Thirteen steel frames slide into a carrier and need a stop near each rear corner, so 1,200 stops a year. The stop should neither scratch nor shed metal.

Datum: the flat floor of an upright pocket in the side wall, 12.4 mm wide and 142 mm tall, taken at its middle. Two M3 screws come through the floor 50 mm above and below the middle and stand 8.5 mm out. The frames are 1.5 mm thick with a round edge of 200 mm radius. Seated, their common centre is 191.5 mm out from the floor and 87.5 mm forward of the pocket's centreline. The lowest frame's underside is 63 mm below the middle, and the highest one's is 57 mm above. With the carrier on its back, the frames press on each stop with 65 N in all. Expect deionised water and up to 60 °C.

Acetal slides well on steel, ignores water and comes as ground round rod, so I saw it to length and machine only what seats.

A 12 mm diameter fits the 12.4 mm pocket. A flat milled 5 mm from the axis sits on the pocket floor and stops the rod from turning. The axis is then 186.5 mm from the frames' centre sideways and 87.5 mm rearward, which is 206 mm direct: the frame's 200 plus the rod's 6. The round face gives each frame a single line of contact, whatever its angle.

The length of 132 mm reaches 3 mm below the lowest frame and about 7 mm above the highest.

Two M3 holes go right through, so they can be tapped without a blind end. They come out on the inner side, but the frames touch about 2.5 mm forward of the holes' axis, on unbroken plastic. The 65 N is spread over thirteen contacts, 5 N each.

The part in FreeCAD (millimetres):

```python
"""Stop rod.

Origin: on the rod's axis, half way up, 5 mm in from the middle of the pocket's floor. X points to the floor, Z up.
SMALL_SCREW_ZS and ROD_Z are heights above the carrier's foot; ROD_Z is that of the pocket's middle.
"""

import FreeCAD as App
import Part
from FreeCAD import Vector

M3 = 3
SMALL_SCREW_ZS = (45, 145)
ROD_L = 132
ROD_Z = 95
ROD_D, ROD_FLAT = 12, 5  # round, with a flat this far from its axis to sit on

rod = Part.makeCylinder(ROD_D / 2, ROD_L, Vector(0, 0, -ROD_L / 2))
rod = rod.cut(Part.makeBox(ROD_D, 2 * ROD_D, 2 * ROD_L, Vector(ROD_FLAT, -ROD_D, -ROD_L)))
for z in SMALL_SCREW_ZS:
    rod = rod.cut(Part.makeCylinder(M3 / 2, 2 * ROD_D, Vector(-ROD_D, 0, z - ROD_Z), Vector(1, 0, 0)))

result = rod
Part.show(result)
```
